Drives a tailstock quill from a handwheel; turns, but does not travel. Datum: the front flange face of the front thrust bush.

- Two flanged bushes, bore 10, flanges 18 across; their outer faces are 16.5 mm apart.
- The front bush sits 5.5 mm inside a 19 mm recess.
- The quill's rear face must be stopped 6 mm ahead of the datum.
- At that stop, a seated taper shank would end 52 mm ahead of the datum. The screw must have pushed it 2.5 mm further, through an 11 mm passage.
- Bronze nut in the quill; clockwise at the wheel must advance it.
- Wheel hub: bore 10, from 16.55 to 33.05 behind the datum, with an M5 clamping screw at 23.55. An M10 x 1 nut, 5 high, follows.
- 5 N·m by hand; 4,200 N thrust.

Because the screw stays put and the nut travels, clockwise advance needs a left-hand thread: M10 x 1.5. The 3 degree lead locks itself.

It is C45 turned from bar and blackened. The collar, 18 mm across, takes the thrust on the bush. It is 6 mm thick, so it stands 0.5 out of the recess and meets the quill before the cap does. The tip reaches 54.5 mm ahead of the datum, which is the 52 plus the 2.5 of push.

The thread relief, 7.7 across, is the weakest section: 4,200 N over 46.6 mm² is 90 N/mm², about 110 with torsion.

The journal is 9.97 for 0.03 play. A flat 0.8 deep and 8 long gives the M5 screw a positive hold. The M10 x 1 end thread starts 1.5 mm inside the hub, so the nut can always close up on it.

CAD program (OpenSCAD, mm):

```openscad
// Feed screw.

$fn = 96;

PLAY = 0.03;
END_PLAY = 0.05;
BODY_L = 115;
MT2_IN = 64;
M10 = 10;
M10_RELIEF_D = 7.7;
M10_RELIEF_W = 3;
M10_LEAD = 1;
QUILL_OUT = 13;
QUILL_L = 110;
EJECT = 2.5;
CAP_T = 8.5;
SPIGOT_L = 12.5;
RECESS_DEPTH = 6.5;
BUSH_ID = 10;
FLANGE_T = 1;
JOURNAL_D = BUSH_ID - PLAY;
COLLAR_D = 18;
COLLAR_T = 6;
FLAT_R = 4.2;
FLAT_L = 8;
// M10 x 1 for the wheel nut
END_PITCH = 1;
END_THREAD_L = 7.5;
END_RELIEF_D = 8.4;
END_RELIEF_W = 2;
END_OUT = 6;
HUB_L = 16.5;
HUB_SCREW_AT = 7;
FRONT = -BODY_L / 2;
REAR = BODY_L / 2;
QUILL_X = FRONT - QUILL_OUT;
COLLAR_X = REAR - SPIGOT_L + RECESS_DEPTH - FLANGE_T;
WHEEL_X = REAR + CAP_T + FLANGE_T + END_PLAY;
RETRACT = COLLAR_X - COLLAR_T - QUILL_X - QUILL_L;
SCREW_TIP = QUILL_X + MT2_IN + RETRACT - EJECT - COLLAR_X;
SCREW_END = WHEEL_X + HUB_L + END_OUT - COLLAR_X;
FLAT_AT = WHEEL_X + HUB_SCREW_AT - COLLAR_X;
JOURNAL_END = SCREW_END - END_THREAD_L - END_RELIEF_W;

relief = -COLLAR_T - M10_RELIEF_W;

module turned() {
    rotate_extrude()
        polygon([
            [0, SCREW_TIP],
            [M10 / 2 - M10_LEAD, SCREW_TIP],
            [M10 / 2, SCREW_TIP + M10_LEAD],
            [M10 / 2, relief],
            [M10_RELIEF_D / 2, relief],
            [M10_RELIEF_D / 2, -COLLAR_T],
            [COLLAR_D / 2, -COLLAR_T],
            [COLLAR_D / 2, 0],
            [JOURNAL_D / 2, 0],
            [JOURNAL_D / 2, JOURNAL_END],
            [END_RELIEF_D / 2, JOURNAL_END],
            [END_RELIEF_D / 2, JOURNAL_END + END_RELIEF_W],
            [JOURNAL_D / 2, JOURNAL_END + END_RELIEF_W],
            [JOURNAL_D / 2, SCREW_END - END_PITCH],
            [JOURNAL_D / 2 - END_PITCH, SCREW_END],
            [0, SCREW_END]
        ]);
}

// Flat for the hub screw, on the -y side
module flat() {
    translate([-JOURNAL_D / 2, -FLAT_R - JOURNAL_D, FLAT_AT - FLAT_L / 2])
        cube([JOURNAL_D, JOURNAL_D, FLAT_L]);
}

difference() {
    turned();
    flat();
}
```
